When a rat trap is set, this lever holds down the bar that keeps the door up, and is itself held by the bait trigger. It hinges on a 1.1 mm roof wire, the datum, between two crossing wires 31.75 mm each side of centre, whose welds are 1.3 mm across. The door's bar, 2.5 mm thick, lies 21.8 mm from the hinge with its centre 4 mm above it, and pushes up with 3.9 N. The trigger's hook is 127 mm from the hinge. It is 4.5 mm deep, has a 6.7 mm entry, and holds its load about 13 mm above the datum. On release the lever must flip over forward, between bail legs 68 mm apart. It works in dust and damp; 50,000 are needed a year.

The lever has to straddle the trigger, pass between the bail's legs and leave a bar for the hook. A long U of wire does all three.

At the hook the load is only 3.9 x 21.8 / 127 = 0.67 N, so stiffness sets the wire size. In 2.2 mm S355 the far end flexes by about 0.7 mm; in 1.6 mm wire it would be over 2 mm, a third of the hook's 6.7 mm entry.

The legs are 60.6 mm wide overall. That leaves 0.8 mm to the welds beside them, which guide the loop, and nearly 4 mm to each bail leg. They run 5.1 mm above the hinge, so they ride over the door's bar while the far end rises into the hook.

Each leg ends in an eye of 2.2 mm bore, loose enough for dirt. The wire former leaves the eyes 10 degrees open; after plating they are hooked on the roof wire and pinched shut.

The model, in OpenSCAD:

```openscad
// Holding loop.

$fn = 96;

PITCH = 12.7;
ROOF_WIRES = 8;
FLASH_D = 1.3;
ROOF_YS = [for (i = [0 : ROOF_WIRES - 1]) (i - (ROOF_WIRES - 1) / 2) * PITCH];
SIDE_PLAY = 0.8;
GUIDE_Y = ROOF_YS[ROOF_WIRES - 2] - FLASH_D / 2 - SIDE_PLAY;  // the eyes run just inside the weld on this crossing wire
TRIGGER_HOOP = 4;
LOOP_HOOP = 14;
LOOP_D = 2.2;
LOOP_R = 3.5;
LOOP_RISE = 5.1;
EYE_R = 2.2;
EYE_ANGLE = 170;
EYE_OPEN = 10;  // an eye is formed whole, and stands so many degrees open until it is on the roof wire that it hinges on
LOOP_Y = GUIDE_Y - LOOP_D / 2;
LOOP_L = (LOOP_HOOP - TRIGGER_HOOP) * PITCH;
EYE_ARCH_R = (LOOP_RISE + EYE_R) / 2;

shut = true;
eps = 0.05;  // overlap of adjoining lengths of wire, in mm or degrees

function polar(center, radius, angle) = center + radius * [cos(angle), sin(angle)];

module straight(length) {
    cylinder(d = LOOP_D, h = length);
}

module bend(center, radius, start, angle) {
    translate(center)
        rotate(start)
            rotate_extrude(angle = angle)
                translate([radius, 0])
                    circle(d = LOOP_D);
}

module eye() {
    arch = shut ? 180 : 180 - EYE_OPEN;
    bow_r = EYE_ARCH_R * 180 / arch;
    bow_c = [0, LOOP_RISE - bow_r];
    turn = 90 - arch;  // where the bow runs into the eye
    eye_c = polar(polar(bow_c, bow_r, turn), -EYE_R, turn);

    rotate([90, 0, 0]) {
        bend(eye_c, EYE_R, turn - EYE_ANGLE, EYE_ANGLE + eps);
        bend(bow_c, bow_r, turn, arch);
    }
}

// A long U with an eye on each leg.
module holding_loop() {
    for (side = [0, 1])
        mirror([0, side, 0]) {
            translate([0, LOOP_Y, 0])
                eye();
            translate([eps, LOOP_Y, LOOP_RISE])
                rotate([0, -90, 0])
                    straight(LOOP_L - LOOP_R + 2 * eps);
            translate([0, 0, LOOP_RISE])
                bend([LOOP_R - LOOP_L, LOOP_Y - LOOP_R], LOOP_R, 90, 90);
        }

    translate([-LOOP_L, LOOP_Y - LOOP_R + eps, LOOP_RISE])
        rotate([90, 0, 0])
            straight(2 * (LOOP_Y - LOOP_R + eps));
}

holding_loop();
```
